A restaurant robot of 66 kg rolls on two driven wheels, and each needs an axle that joins its wheel to a belt pulley. Measured from the outboard face of the outer bearing, two 6201 bearings (12 x 32 x 10 mm) with a 10 mm spacer between them reach 30 mm inboard. A second 10 mm spacer and a pulley 23 mm long follow. The wheel's hub starts 7 mm outboard and is 20 mm long; hub and pulley both have a 12 mm bore with a keyway for a 4 mm key. At worst one wheel carries 650 N at 21 mm outboard, with 3.2 N m of torque at up to 150 rpm, on floors that are sometimes wet, and 600 axles are needed a year.

The wheel overhangs the bearings, so bending sets the strength. At the middle of the outer bearing it is 650 N x 26 mm = 16.9 N m, which gives 100 MPa in a 12 mm shaft. C45 bears that with room to spare.

The axle is turned from bar, with both bearing seats and the collar cut in one chucking so that they run true. The inner rings turn under the load, so their seat is held to 12.001 to 12.012 mm, a light press fit. The ends are 11.97 mm and let hub and pulley slide on. The finished axle is blackened and oiled against rust from wet floors, which hardly changes its sizes.

A collar 16 mm across and 7 mm long parts the hub from the bearing and touches only its inner ring. Two keyseats, 12 mm long and 2.5 mm deep, pass the torque. Both ends are tapped M4 and stop 0.5 mm short of the hub's and pulley's faces, so that end washers clamp those parts and not the shaft.

The model, in CadQuery:

```python
"""Axle, along z from its pulley end to its hub end; the outboard face of the outer bearing lies at z = 62.5."""

import cadquery as cq

PITCH = {3: 0.5, 4: 0.7, 5: 0.8, 6: 1, 8: 1.25}
TRACK = 340
WHEEL_W = 28
HUB_L = 20
AXLE_D = 12
BEARING_W = 10
AXLE_COLLAR_D = 16
SPACER_L = 10
SLIP = 0.03
PRESS = 0.01
KEY = 4
KEY_L = 12
KEYSEAT = 2.5
BLOCK_X = 116
BLOCK_LIP = 3
BLOCK_L = BLOCK_LIP + 2 * BEARING_W + SPACER_L
HUB_X = (TRACK - WHEEL_W) / 2
PULLEY_L = 23
PULLEY_X = BLOCK_X + BLOCK_LIP - SPACER_L - PULLEY_L


def tap(body, face, size, depth, centre_d):
    """A blind tapped hole, countersunk to centre_d, in the middle of an end face."""
    body = body.faces(face).workplane().hole(size - PITCH[size], depth + 3 * PITCH[size])
    return body.faces(face).workplane().cskHole(size, centre_d, 90, depth)


AXLE_X = PULLEY_X + 0.5  # both ends stop short, so that the end washers clamp
AXLE_STEPS = [(AXLE_D - SLIP, BLOCK_X + BLOCK_LIP - AXLE_X), (AXLE_D + PRESS, BLOCK_X + BLOCK_L - AXLE_X), (AXLE_COLLAR_D, HUB_X - AXLE_X),
              (AXLE_D - SLIP, HUB_X + HUB_L - 0.5 - AXLE_X)]  # diameter, end
KEY_ZS = (PULLEY_L / 2 + 2, AXLE_STEPS[2][1] + HUB_L / 2 - 1)
AXLE_THREAD, AXLE_CENTRE_D = 9, 5.5

axle = cq.Workplane("XY").circle(AXLE_STEPS[0][0] / 2).extrude(AXLE_STEPS[0][1])
for (_, start), (diameter, end) in zip(AXLE_STEPS, AXLE_STEPS[1:]):
    axle = axle.faces(">Z").workplane().circle(diameter / 2).extrude(end - start)
axle = axle.faces("<Z or >Z").edges().chamfer(0.5)

keyseats = (
    cq.Workplane("XZ", origin=(0, AXLE_D / 2 - KEYSEAT, 0))
    .pushPoints([(0, z) for z in KEY_ZS])
    .slot2D(KEY_L, KEY, 90)
    .extrude(-KEY)
)
axle = axle.cut(keyseats)

for face in ("<Z", ">Z"):
    axle = tap(axle, face, 4, AXLE_THREAD, AXLE_CENTRE_D)

result = axle
```
